- Base pivot of the undriven link that keeps a gripper's finger parallel.
- Along the axis, from the outer face of the link's first cheek: cheek 0 to 5.1 mm, solid aluminium palm 5.3 to 33.3 mm, second cheek 33.5 to 38.6 mm.
- Holes: 5.00 mm reamed in the cheeks, 5.05 mm reamed in the palm. The pin should turn with the link.
- Motion: 65° back and forth, slow.
- Worst load: 640 N across the pin, shared by the cheeks, when a wide part is gripped at the fingertips with the motor at its limit.
- It is fitted from one side and has to come out again for repair.
- Works in coolant mist without a cover.
- 1,200 needed a year.

At 5.02 mm the pin is a light press in the cheeks and has 0.03 mm of play in the palm, so it turns where the bearing is longest. There, 640 N over 5.02 x 28 mm is 4.6 MPa, low enough to run directly in the aluminium. Each shear plane carries 320 N over 19.8 mm², about 16 MPa. Bending weighs more: with the load spread evenly over the palm and the pin carried at mid-cheek, 320 N x (16.75 - 7) mm is 3.1 N m, about 250 MPa in a 5.02 mm pin. Annealed 303 yields at about 240 MPa, cold-drawn bar at 350 MPa or more. None of this calls for hardened steel, so stainless 303 is enough if the bar is ordered cold-drawn: it turns easily and stands the coolant unplated.

A head 8.4 mm across and 1.5 mm thick rests on the first cheek. Beyond the second, at 38.6 mm, a groove 4 mm in diameter and 0.75 mm wide takes a standard clip, which comes off for repair. The end runs 2.2 mm past the cheek and is chamfered to enter the holes. Bar turning gives head, shank and groove in one run; grinding then sets the fit.

CAD program (CadQuery, mm):

```python
"""Long pivot pin. The head bears on z = 0, and a clip sits past the grip."""

import cadquery as cq

EDGE = 0.4
PRESS = 0.01
CHEEK_OUT = 19.3
PIN_D = 5

grip = 2 * CHEEK_OUT
d = PIN_D + 2 * PRESS

r = d / 2
pin = (
    cq.Workplane("XZ")
    .polyline([
        (0, -1.5), (4.2, -1.5), (4.2, 0), (r, 0), (r, grip),
        (2, grip), (2, grip + 0.75), (r, grip + 0.75),
        (r, grip + 2.2), (0, grip + 2.2),
    ])
    .close()
    .revolve(360, (0, 0), (0, 1))
    .faces(">Z").edges().chamfer(EDGE)
)

result = pin
```
